This body holds the spindle, worm and clamp of a rotary table, with their oil.

Datum: spindle axis in the front face; X rearward, Y away from the operator, Z up.

- Bearing 260 × 25 from X 0. The 251 mm worm wheel, X 41–71, enters from the front on the spindle.
- Clamp casing 288, from the rear. Its discs' rims are pinched against a face at X 90. It takes oil at 34.5 bar at X 111.5, between two O-rings.
- Worm along Y at X 56, Z −142, 51 across: needle cup 32 at Y −80 to −60; cartridge 66 and M70 × 1.5 entering at Y 180.
- Riser at Z −210: M12 threads at X −15, Y ±163 and X 114, Y ±100; 18 mm keys on Y 0.
- A flat cover may close the side at Y −180.
- Also held by M8 screws: bearing retainer at X 0, 12 on a 290 circle; gear case at Y 180, five, with two 8 mm dowels; clamp-oil booster at X 125, two. The home and pressure switches enter at Y 180.
- 0.9 l of gear oil; 2,450 Nm about the axis.
- 50 a year; tooling money is short.

Spindle, worm and clamp must stay true to one another inside an oil-tight body. Sand-cast GJL-300 gives the oil chamber in one piece without seams, and one pattern serves every unit. The core is held and cleared through an 84 × 280 opening in the operator's side, which the cover then closes.

The spindle's bores step down from the front: 260, 252, 160. Spindle, bearing and wheel can thus go in as one unit. The 288 bore from the rear stops at X 90 and leaves a wall that backs the disc rims, 15 mm thick but only 6 behind the worm's tunnel.

The worm's bores also step down from one side: 70, 66, 56, 32. Both its bearing seats can be bored in one setting, and the 51 mm thread passes the 56 tunnel.

Clamp oil runs in drillings. They open into a ramped recess, because a sharp edge there would cut the O-ring that slides past.

A 30 mm toe brings the front screws within reach from above; niches take the rear ones.

CAD program (CadQuery, mm):

```python
"""Table housing."""

from math import cos, radians, sin, tan
import cadquery as cq

PX, NX, PY, NY, PZ, NZ = (1, 0, 0), (-1, 0, 0), (0, 1, 0), (0, -1, 0), (0, 0, 1), (0, 0, -1)
ORIGIN = (0, 0, 0)


def circle_of(count, diameter, z, start=0.0):
    """Evenly spaced places on a bolt circle about Z."""
    angles = [radians(start + 360 * k / count) for k in range(count)]
    return [(diameter / 2 * cos(a), diameter / 2 * sin(a), z) for a in angles]


G18, G14, G38, G34 = 9.73, 13.16, 16.66, 26.44  # ISO 228 pipe threads
EYE_DEPTH = 28  # thread for an M16 eye bolt, DIN 580
PITCH = {3: 0.5, 4: 0.7, 5: 0.8, 6: 1, 8: 1.25, 10: 1.5, 12: 1.75, 16: 2, 25: 1.5,
         G18: 0.907, G14: 1.337, G38: 1.337, G34: 1.814}
TAP_DRILL = {3: 2.5, 4: 3.3, 5: 4.2, 6: 5, 8: 6.8, 10: 8.5, 12: 10.2, 16: 14, 25: 23.5, G18: 8.8, G14: 11.8, G38: 15.25, G34: 24.5}
CLEARANCE = {3: 3.4, 4: 4.5, 5: 5.5, 6: 6.6, 8: 9, 10: 11, 12: 13.5, 16: 17.5}
COUNTERBORE = {4: 8, 5: 10, 6: 11, 8: 14, 10: 17.5, 12: 20, 16: 26}
HEAD_SINK = {d: d + 1 for d in COUNTERBORE}  # a cap screw's head lies 1 under the face
TWIST_POINT = 118
BLEED_D = 4
BLEED_THREAD = 11.5
BLEED_CORE = 13.5
CENTRE_HEIGHT = 210
KEY_W = 18
KEYWAY_DEPTH = 5
HOUSING_T, HOUSING_HALF, HOUSING_TOP = 125, 180, 180
TOE_L, TOE_H, HOUSING_EDGE = 30, 38, 3
GROOVE_X, GROOVE_DEPTH, GROOVE_END, GROOVE_CORNER = 94, 15, 20, 6  # 18 mm grooves for hold-down blocks, top and foot
CORE_X, CORE_Y, CORE_Z = (35, 75), (-160, 152), (-185, 155)  # oil chamber
SUMP_X, SUMP_Y, SUMP_Z = (40, 96), (-163, -132), (-184, -94)  # reaches the drain and the level glass
SWITCH_BOSS_D, SWITCH_BOSS_Y, BRIDGE_H, BRIDGE_END = 32, 110, 50, 8
CARTRIDGE_BOSS_Y, CARTRIDGE_BOSS_TOP = 140, -98
WINDOW_X, WINDOW_Z, WINDOW_DEPTH, WINDOW_CORNER = (16, 100), (-130, 150), 24, 6  # core opening
NICHE_Y, NICHE_W, NICHE_Z, NICHE_DEPTH, NICHE_CORNER = 100, 44, (-182, -126), 27, 8
HOUSING_LEAD_IN = 1.5  # at the bores that O-rings and bearings enter
TOE_BOLTS = [(-TOE_L / 2, y, TOE_H - CENTRE_HEIGHT) for y in (-163, 163)]
TOE_JACKS = [(-TOE_L / 2, y, TOE_H - CENTRE_HEIGHT) for y in (-142, 142)]  # M10, to lift the table off its keys
HEEL_BOLTS = [(114, y, NICHE_Z[0]) for y in (-NICHE_Y, NICHE_Y)]
TABLE_KEYS = [(x, 0, KEYWAY_DEPTH - CENTRE_HEIGHT) for x in (-14, 68)]
LIFTING_HOLES = [(16, -92, HOUSING_TOP), (16, 140, HOUSING_TOP), (98, 105, HOUSING_TOP)]
TOP_HOLES = [(22, -124, HOUSING_TOP), (22, -143, HOUSING_TOP), (62, 45, HOUSING_TOP), (80, 165, HOUSING_TOP)]
BREATHER_AT, DRAIN_AT = (34, 45, HOUSING_TOP), (88, -HOUSING_HALF, -174)
LEVEL_GLASS_AT = (HOUSING_T, -146, -112)  # oil covers the mesh and the main bearing's lowest rollers
SIDE_COVER_SCREWS = [(x, z) for x in (8, 117) for z in (-140, 15, 170)]
SIDE_COVER_DOWELS, COVER_DOWEL_D, COVER_DOWEL_GRIP = [(117, 132), (8, -88)], 6, 10
INSPECTION_AT = (56, -121, HOUSING_TOP)
INSPECTION_SCREW_X = 11
SPINDLE_D = 150
BEARING_OD = 260
BEARING_W = 25
RETAINER_T = 10
WHEEL_ROOM_D = 252
WHEEL_FRONT = 41
WHEEL_W = 30
RETAINER_SCREWS = circle_of(12, 290, -RETAINER_T, 15)
DOG_X = (BEARING_W + WHEEL_FRONT) / 2
HOME_SWITCH_AT = (DOG_X, HOUSING_HALF, 0)  # bearing and wheel stand four times its range from its side
WORM_CENTRES = 142
JOURNAL_D = 25
WORM_X, WORM_TUNNEL_D = WHEEL_FRONT + WHEEL_W / 2, 56
NEEDLE, NEEDLE_AT = (JOURNAL_D, 32, 20), -80  # stations along the worm from the wheel's centre
NEEDLE_SEAT_D = NEEDLE[1] - 0.02  # N6, as a drawn cup needs
CARTRIDGE_D = 66
CARTRIDGE_FRONT = 142
ADJUSTER_D, ADJUSTER_PITCH, ADJUSTER_FRONT, ADJUSTER_TRAVEL = 70, 1.5, 170, 6  # M70 x 1.5
ADJUSTER_DEPTH = HOUSING_HALF - ADJUSTER_FRONT + ADJUSTER_TRAVEL + 1
CLAMP_WALL = 90
CASING_D = 288
CASING_BACK = 124.5
PISTON_BACK = 111
CASING_PCD = 266  # the casing's screws pinch the fixed discs' rims, which carry the clamp's torque by friction
CASING_SCREWS = [p for k, p in enumerate(circle_of(24, CASING_PCD, CASING_BACK)) if k % 12 not in (5, 6, 7)]  # none over the worm or opposite
FEED_X, FEED_ANGLE = PISTON_BACK + 0.5, 20  # the casing's oil feed, from upright
FEED_RECESS = [(CASING_D + 2 * depth, FEED_X + x) for depth, x in ((-0.2, -4.5), (0.6, -2.5), (0.6, 2.5), (-0.2, 4.5))]
DISC_DRAIN_AT, DISC_DRAIN_D = (CLAMP_WALL, 0, -123), 4  # the discs run wet, and their room drains to the sump
OIL_PORT = (HOUSING_T, -125, 158)
BLEED_AT = (FEED_X, CASING_D / 2 * sin(radians(FEED_ANGLE)), HOUSING_TOP)
GALLERY_AT, GALLERY_D, GALLERY_L, GALLERY_THREAD = (FEED_X, -HOUSING_HALF, OIL_PORT[2]), TAP_DRILL[8], 233, 12
PRESSURE_PORT, PRESSURE_SLANT, PRESSURE_DRILL = (94, HOUSING_HALF, 88), 16, 3  # a slanted drilling leads from this port to the feed recess
PRESSURE_WAY = cq.Vector(sin(radians(PRESSURE_SLANT)), -cos(radians(PRESSURE_SLANT)), 0)
PRESSURE_END = cq.Vector(FEED_X, ((CASING_D / 2) ** 2 - PRESSURE_PORT[2] ** 2) ** 0.5, PRESSURE_PORT[2])
PRESSURE_START, PRESSURE_DRILL_L = PRESSURE_END - PRESSURE_WAY * 54, 56
CASE_BACK = 264
BAY_FLOOR = 202
CASE_LONG_SCREWS = [(x, CASE_BACK, z) for x, z in ((12, -192), (112, -192), (112, -60))]
CASE_SHORT_SCREWS = [(x, BAY_FLOOR, z) for x, z in ((12, 60), (66, 85))]
CASE_DOWELS, CASE_DOWEL_D, CASE_DOWEL_L = [(x, HOUSING_HALF, z) for x, z in ((114, -78), (108, 140))], 8, 20
BOOSTER_T = 64
BOOSTER_AT = (HOUSING_T + BOOSTER_T / 2, 113, -44)
BOOSTER_MOUNTS = [(BOOSTER_T / 2, 52, z) for z in (23, 93)]


def on_level(places, z):
    return [(x, y, z) for x, y, _ in places]


def block(xs, ys, zs):
    return cq.Workplane(origin=(xs[0], ys[0], zs[0])).box(xs[1] - xs[0], ys[1] - ys[0], zs[1] - zs[0], centered=False)


def rounded_block(xs, ys, zs, radius, along=None):
    """A core or pocket: all its edges rounded, or only those along one axis."""
    return block(xs, ys, zs).edges(along).fillet(radius)


def rod(d, start, end, way=PZ, at=ORIGIN):
    way = cq.Vector(way)
    return cq.Solid.makeCylinder(d / 2, end - start, cq.Vector(at) + way * start, way)


def holes(body, places, way, *steps):
    """Holes from places along way; each step is (diameter, depth)."""
    for d, depth in steps:
        body = body.cut(cq.Compound.makeCompound([rod(d, 0, depth, way, p) for p in places]))
    return body


def drilling(body, places, way, d, depth, angle=TWIST_POINT):
    """An oil or air passage that ends in the drill's point."""
    body = holes(body, places, way, (d, depth))
    way = cq.Vector(way)
    points = [cq.Solid.makeCone(d / 2, 0, d / 2 / tan(radians(angle / 2)), cq.Vector(p) + way * depth, way) for p in places]
    return body.cut(cq.Compound.makeCompound(points))


def tapped(body, places, way, d, depth):
    """Blind threads, drilled three pitches deeper."""
    return holes(body, places, way, (d, depth), (TAP_DRILL[d], depth + round(3 * PITCH[d])))


def bleeder(body, place, way, length):
    """The thread and ball seat of a bleed screw, over its drilling."""
    body = holes(body, [place], way, (8, BLEED_THREAD))
    body = drilling(body, [place], way, TAP_DRILL[8], BLEED_CORE)
    return drilling(body, [place], way, BLEED_D, length)


def counterbored(body, places, way, d, through, sink=None):
    return holes(body, places, way, (CLEARANCE[d], through), (COUNTERBORE[d], sink or HEAD_SINK[d]))


def lead_in(body, place, way, d, size):
    """The chamfer at the mouth of a bore."""
    return body.cut(cq.Solid.makeCone(d / 2 + size, d / 2, size, cq.Vector(place), cq.Vector(way)))


ON_AXIS = cq.Plane(ORIGIN, xDir=PY, normal=PX)


def seen_from(frame, places):
    return [frame.toWorldCoords(p) for p in places]


def on_side(places, y):
    return [(p[0], y, p[-1]) for p in places]


HOUSING_BORES = [(BEARING_OD, BEARING_W), (WHEEL_ROOM_D, CORE_X[1] - 1), (SPINDLE_D + 10, HOUSING_T)]
WORM_MOUTH = (WORM_X, HOUSING_HALF, -WORM_CENTRES)
WORM_BORES = [(CARTRIDGE_D, HOUSING_HALF - CARTRIDGE_FRONT + ADJUSTER_TRAVEL + 1), (WORM_TUNNEL_D, HOUSING_HALF - NEEDLE_AT - NEEDLE[2]),
              (NEEDLE_SEAT_D, HOUSING_HALF - NEEDLE_AT), (NEEDLE[1] - 4, HOUSING_HALF - NEEDLE_AT + BRIDGE_END + 1)]
ADJUSTER_CORE = (ADJUSTER_D - ADJUSTER_PITCH, ADJUSTER_DEPTH + 2 * ADJUSTER_PITCH)
CARTRIDGE_MOUTH, CARTRIDGE_LEAD_IN = cq.Vector(WORM_MOUTH) - cq.Vector(0, ADJUSTER_CORE[1], 0), 1
HOME_SWITCH_HOLE = [(CLEARANCE[8], 34), (8, 60)]  # M8 x 1 at its inner end
INSPECTION_THREADS = [cq.Vector(INSPECTION_AT) + cq.Vector(x, 0, 0) for x in (-INSPECTION_SCREW_X, INSPECTION_SCREW_X)]
BOOSTER_THREADS = [cq.Vector(BOOSTER_AT) + cq.Vector(-x, y, z) for x, y, z in BOOSTER_MOUNTS]


def oil_chamber():
    """The cored chamber with its sump and side opening, less bosses for home switch and cartridge and a bridge for the needle bearing."""
    boss = rod(SWITCH_BOSS_D, SWITCH_BOSS_Y, CORE_Y[1] + 5, PY, (DOG_X, 0, HOME_SWITCH_AT[2]))
    boss_r = SWITCH_BOSS_D / 2
    around_boss = cq.selectors.BoxSelector(
        (CORE_X[0] - 1, SWITCH_BOSS_Y - 1, -boss_r - 1), (DOG_X + boss_r + 1, CORE_Y[1] + 1, boss_r + 1), boundingbox=True)
    bridge_y = (NEEDLE_AT - BRIDGE_END, NEEDLE_AT + NEEDLE[2])
    bridge_z = (-WORM_CENTRES - BRIDGE_H / 2, -WORM_CENTRES + BRIDGE_H / 2)
    around_bridge = cq.selectors.BoxSelector(
        (CORE_X[0] - 1, bridge_y[0] - 1, bridge_z[0] - 1), (CORE_X[1] + 1, bridge_y[1] + 1, bridge_z[1] + 1), boundingbox=True)
    return (
        rounded_block(CORE_X, CORE_Y, (CARTRIDGE_BOSS_TOP, CORE_Z[1]), 10)
        .union(rounded_block(CORE_X, (CORE_Y[0], CARTRIDGE_BOSS_Y), CORE_Z, 10))
        .cut(boss)
        # the rim of the boss's end stays sharp
        .edges(around_boss)
        .filter(lambda e: e.geomType() != "CIRCLE" or e.Center().y > SWITCH_BOSS_Y + 1)
        .fillet(2)
        .cut(rounded_block((0, HOUSING_T), bridge_y, bridge_z, 4, "|X"))
        .edges("not |X").edges(around_bridge)
        .fillet(3)
        .union(rounded_block(SUMP_X, SUMP_Y, SUMP_Z, 8))
        .union(rounded_block(WINDOW_X, (-HOUSING_HALF - 40, WINDOW_DEPTH - HOUSING_HALF), WINDOW_Z, WINDOW_CORNER))
    )


foot, across = -CENTRE_HEIGHT, (-HOUSING_HALF, HOUSING_HALF)
groove_x = (GROOVE_X - KEY_W / 2, GROOVE_X + KEY_W / 2)
toe_top = foot + TOE_H
housing = (
    cq.Workplane("XZ")
    .polyline([(-TOE_L, foot), (HOUSING_T, foot), (HOUSING_T, HOUSING_TOP), (0, HOUSING_TOP), (0, toe_top), (-TOE_L, toe_top)])
    .close()
    .extrude(HOUSING_HALF, both=True)
    .edges("|Y and >Z").chamfer(HOUSING_EDGE)
    .edges("|Y").edges(cq.selectors.BoxSelector((-TOE_L - 1, -1, toe_top - 1), (1, 1, toe_top + 1))).fillet(HOUSING_EDGE)
    .cut(oil_chamber())
)
for _, y, _ in HEEL_BOLTS:
    housing = housing.cut(
        rounded_block((HOUSING_T - NICHE_DEPTH, HOUSING_T), (y - NICHE_W / 2, y + NICHE_W / 2), NICHE_Z, NICHE_CORNER, "|X"))
# Spindle line
housing = holes(housing, [ORIGIN], PX, *HOUSING_BORES)
housing = holes(housing, [(HOUSING_T, 0, 0)], NX, (CASING_D, HOUSING_T - CLAMP_WALL))
housing = lead_in(housing, ORIGIN, PX, BEARING_OD, HOUSING_LEAD_IN)
housing = lead_in(housing, (HOUSING_T, 0, 0), NX, CASING_D, HOUSING_LEAD_IN)
housing = tapped(housing, seen_from(ON_AXIS, on_level(RETAINER_SCREWS, 0)), PX, 8, 18)
housing = tapped(housing, seen_from(ON_AXIS, on_level(CASING_SCREWS, CLAMP_WALL)), NX, 8, CLAMP_WALL - CORE_X[1] + 4)
housing = holes(housing, [DISC_DRAIN_AT], NX, (DISC_DRAIN_D, CLAMP_WALL - CORE_X[1]))
# Worm line
housing = holes(housing, [WORM_MOUTH], NY, (ADJUSTER_D, ADJUSTER_DEPTH), ADJUSTER_CORE, *WORM_BORES)
housing = lead_in(housing, CARTRIDGE_MOUTH, NY, CARTRIDGE_D, CARTRIDGE_LEAD_IN)
housing = tapped(housing, on_side(CASE_LONG_SCREWS + CASE_SHORT_SCREWS, HOUSING_HALF), NY, 8, 18)
housing = holes(housing, CASE_DOWELS, NY, (CASE_DOWEL_D, CASE_DOWEL_L / 2))
housing = holes(housing, [HOME_SWITCH_AT], NY, *HOME_SWITCH_HOLE)
# Foot and hold-down grooves
housing = (
    housing
    .cut(block((-TOE_L, HOUSING_T), (-KEY_W / 2, KEY_W / 2), (foot, foot + KEYWAY_DEPTH)))
    .cut(block(groove_x, across, (foot, foot + GROOVE_DEPTH)))
    .cut(rounded_block(groove_x, (-HOUSING_HALF - 10, GROOVE_END), (HOUSING_TOP - GROOVE_DEPTH, HOUSING_TOP), GROOVE_CORNER, "|Z"))
)
housing = tapped(housing, TABLE_KEYS, PZ, 6, 12)
housing = counterbored(housing, TOE_BOLTS, NZ, 12, TOE_H)
housing = holes(housing, TOE_JACKS, NZ, (10, TOE_H), (CLEARANCE[10], TOE_H / 2))
housing = holes(housing, HEEL_BOLTS, NZ, (CLEARANCE[12], NICHE_Z[0] - foot))
# Side cover and top
housing = tapped(housing, on_side(SIDE_COVER_SCREWS, -HOUSING_HALF), PY, 6, 15)
housing = holes(housing, on_side(SIDE_COVER_DOWELS, -HOUSING_HALF), PY, (COVER_DOWEL_D, COVER_DOWEL_GRIP))
housing = tapped(housing, LIFTING_HOLES, NZ, 16, EYE_DEPTH)
housing = tapped(housing, TOP_HOLES, NZ, 8, 12)
housing = holes(housing, [INSPECTION_AT], NZ, (10, HOUSING_TOP - CORE_Z[1] + 2))  # a dial gauge reaches the wheel's teeth here
housing = tapped(housing, INSPECTION_THREADS, NZ, 5, 11)
# Gear oil: filler G3/8, drain G3/8, level glass G1/4
housing = holes(housing, [BREATHER_AT], NZ, (G38, 13))
housing = drilling(housing, [BREATHER_AT], NZ, TAP_DRILL[G38], 38)
housing = holes(housing, [DRAIN_AT], PY, (24, 1), (G38, 14), (TAP_DRILL[G38], 28))
housing = holes(housing, [LEVEL_GLASS_AT], NX, (G14, 13), (TAP_DRILL[G14], 34))
# Clamp oil: ports G1/4 for the feed and the pressure switch, gallery and bleed
for port, way in ((OIL_PORT, NX), (PRESSURE_PORT, NY)):
    housing = holes(housing, [port], way, (G14, 13), (TAP_DRILL[G14], 16))
housing = holes(housing, [PRESSURE_START], PRESSURE_WAY, (PRESSURE_DRILL, PRESSURE_DRILL_L))
housing = holes(housing, [GALLERY_AT], PY, (8, GALLERY_THREAD), (GALLERY_D, GALLERY_L))
housing = housing.cut(
    cq.Workplane("XY").polyline([(x, d / 2) for d, x in FEED_RECESS]).close().revolve(360, (0, 0, 0), (1, 0, 0)))
housing = bleeder(housing, BLEED_AT, NZ, 50)
housing = tapped(housing, BOOSTER_THREADS, NX, 8, 17)

result = housing
```
